Inside a moulded 16 A mains connector, this part holds three spring contacts and keeps melt off them. Measure from the connector's face.

Blades of 6 x 2 mm enter at the face: line and neutral 13 apart, earth midway and 8 above them. About each blade's middle, a contact has leaves 3.6 wide whose lips, near 7, stand out 2.3 mm above and below. They move 0.45 and must be stopped before 0.6. From 22 to 28 the contact is a channel 4.1 high that reaches 4.2 to one side and 4.9 to the other. For line and neutral the longer sides face each other. Its crimp ends at 32.5. A cap closes each contact's space at 34.5.

A PVC body, 28 x 20 mm over the first 21, is moulded round all this at up to 20 MPa. It needs a skin of 1 mm and a firm tie to its face. Poles stay 3 mm apart. Each contact pulls forward with 20 N. Glow-wire resistance is needed. 60,000 a year.

Melt pressure and heat rule out a soft plastic. PBT-GF30 V0 is stiff, flame resistant and does not melt under PVC.

Each pocket starts 7.4 x 6 mm with corners of 2.4, so it resists the pressure as an arch under a roof of 1.8 mm (1.1 at the cap). It is the weak spot, to be checked on first mouldings. The pocket's wall also stops a leaf at about 0.57 mm.

From 22 back, a groove takes the channel's two sides, and its front end bears the pull. Line and neutral contacts lie 3.2 mm apart, with a wall of just under 3 at the very back.

The slots are 6.6 x 2.6 mm (earth 7.2) with a 0.4 funnel. A rim round each reaches the face and stands on the mould's steel, which sets the depth. Two ducts, 3.4 x 5.6 at the front, let the PVC through to tie its face to the grip. The outside tapers both ways from 25 x 18 at 29, where the mould parts.

CAD program (CadQuery, mm):

```python
"""Contact carrier."""

import math

import cadquery as cq

DRAFT = 0.5
PLAY = 0.1
EDGE = 0.5
POLE_PITCH, EARTH_OFFSET = 13, 8
SLOT_W, EARTH_SLOT_W, SLOT_H, FUNNEL = 6.6, 7.2, 2.6, 0.4
STRIP = 1
CHANNEL_GAP = 2.1
WEB_Y = 4.9
EDGE_Y = 4.2
BOX_X = 22
CARRIER_W, CARRIER_H, CARRIER_R, CARRIER_X, CARRIER_END = 25, 18, 2.5, 2, 34.5
RIM = 0.9  # round each slot, flush with the face and of its colour: it stands on the mould's steel and sets the contacts' depth
REAR_X, REAR_W, REAR_H = 29, 24.2, 16.8
POCKET_X, POCKET_W, POCKET_H, POCKET_R = 3.6, 7.4, 6, 2.4  # the walls stop a leaf before it takes a set
DUCT_W, DUCT_Y, WELL_W, WELL_H, WELL_END, FIN_Y = 3.4, 9, 2.4, 5.6, 20, 6.7
FIN_T = 1.5
FIN_END = 40
POLES = [
    cq.Location((0, 0, EARTH_OFFSET / 2)),
    cq.Location((0, -POLE_PITCH / 2, -EARTH_OFFSET / 2)),
    cq.Location((0, POLE_PITCH / 2, -EARTH_OFFSET / 2), (180, 0, 0)),
]
SLOT_WS = [EARTH_SLOT_W, SLOT_W, SLOT_W]
CHANNEL_H = CHANNEL_GAP + 2 * STRIP
FOLD_Y = WEB_Y - CHANNEL_H / 2


def rounded(width, height, radius):
    """A rectangle with rounded corners."""
    return cq.Sketch().rect(width, height).vertices().fillet(radius)


def ducts():
    """Two ducts lead the melt through the carrier to the face, and tie the face to the grip. A blind well cores the wall between line and neutral."""
    duct = rounded(DUCT_W, WELL_H, 2 * EDGE)
    well = (
        cq.Workplane("YZ", origin=(CARRIER_X, 0, -EARTH_OFFSET / 2))
        .placeSketch(rounded(WELL_W, WELL_H, 2 * EDGE))
        .extrude(WELL_END - CARRIER_X, taper=DRAFT)
    )
    return (
        cq.Workplane("YZ", origin=(CARRIER_X, 0, EARTH_OFFSET / 2))
        .placeSketch(duct.moved(cq.Location((-DUCT_Y, 0, 0))), duct.moved(cq.Location((DUCT_Y, 0, 0))))
        .extrude(CARRIER_END - CARRIER_X, taper=DRAFT)
        .union(well)
    )


def fin(start, y=0.0, z=0.0):
    """A fin that keys into the grip, and keeps its wall thin."""
    return (
        cq.Workplane("YZ", origin=(start, y, z))
        .placeSketch(rounded(FIN_T, WELL_H, EDGE))
        .extrude(FIN_END - start, taper=DRAFT)
    )


def carrier_outside():
    rear = (
        cq.Workplane("YZ", origin=(REAR_X, 0, 0))
        .placeSketch(
            rounded(CARRIER_W, CARRIER_H, CARRIER_R),
            rounded(REAR_W, REAR_H, CARRIER_R).moved(cq.Location((0, 0, CARRIER_END - REAR_X))),
        )
        .loft()
    )
    body = (
        cq.Workplane("ZY", origin=(REAR_X, 0, 0))
        .placeSketch(rounded(CARRIER_H, CARRIER_W, CARRIER_R))
        .extrude(REAR_X - CARRIER_X, taper=DRAFT)
        .union(rear)
    )
    for pole, width in zip(POLES, SLOT_WS):
        rim = (
            cq.Workplane("YZ", origin=pole.toTuple()[0])
            .placeSketch(rounded(width + 2 * RIM, SLOT_H + 2 * RIM, EDGE))
            .extrude(CARRIER_X)
        )
        body = body.union(rim)
    return body.cut(ducts()).union(fin(CARRIER_END, -FIN_Y, EARTH_OFFSET / 2))


def blade_slot(width):
    """A slot with a funnel."""
    funnel = cq.Workplane("YZ").rect(width + 2 * FUNNEL, SLOT_H + 2 * FUNNEL).extrude(FUNNEL, taper=45)
    slot = cq.Workplane("YZ", origin=(FUNNEL, 0, 0)).rect(width, SLOT_H).extrude(POCKET_X - FUNNEL)
    return funnel.union(slot)


def pocket():
    """An arch for the leaves, and behind it a groove that holds both edges of the channel and stops it."""
    # both are drawn at the rear, where the draft has opened them
    length = CARRIER_END - POCKET_X
    grow = length * math.tan(math.radians(DRAFT))
    arch = (
        cq.Workplane("ZY", origin=(CARRIER_END, 0, 0))
        .rect(POCKET_H + 2 * grow, POCKET_W + 2 * grow)
        .extrude(length, taper=DRAFT)
        .edges("not(<X or >X)")
        .fillet(POCKET_R)
    )
    length = CARRIER_END - BOX_X
    grow = length * math.tan(math.radians(DRAFT))
    radius = CHANNEL_H / 2 + grow
    edge_y = -EDGE_Y - PLAY - grow
    groove = (
        cq.Workplane("ZY", origin=(CARRIER_END, 0, 0))
        .moveTo(-radius, edge_y)
        .lineTo(radius, edge_y)
        .lineTo(radius, FOLD_Y)
        .threePointArc((0, FOLD_Y + radius), (-radius, FOLD_Y))
        .close()
        .extrude(length, taper=DRAFT)
    )
    return arch.union(groove)


result = carrier_outside()
for pole, width in zip(POLES, SLOT_WS):
    result = result.cut(blade_slot(width).val().moved(pole)).cut(pocket().val().moved(pole))
```
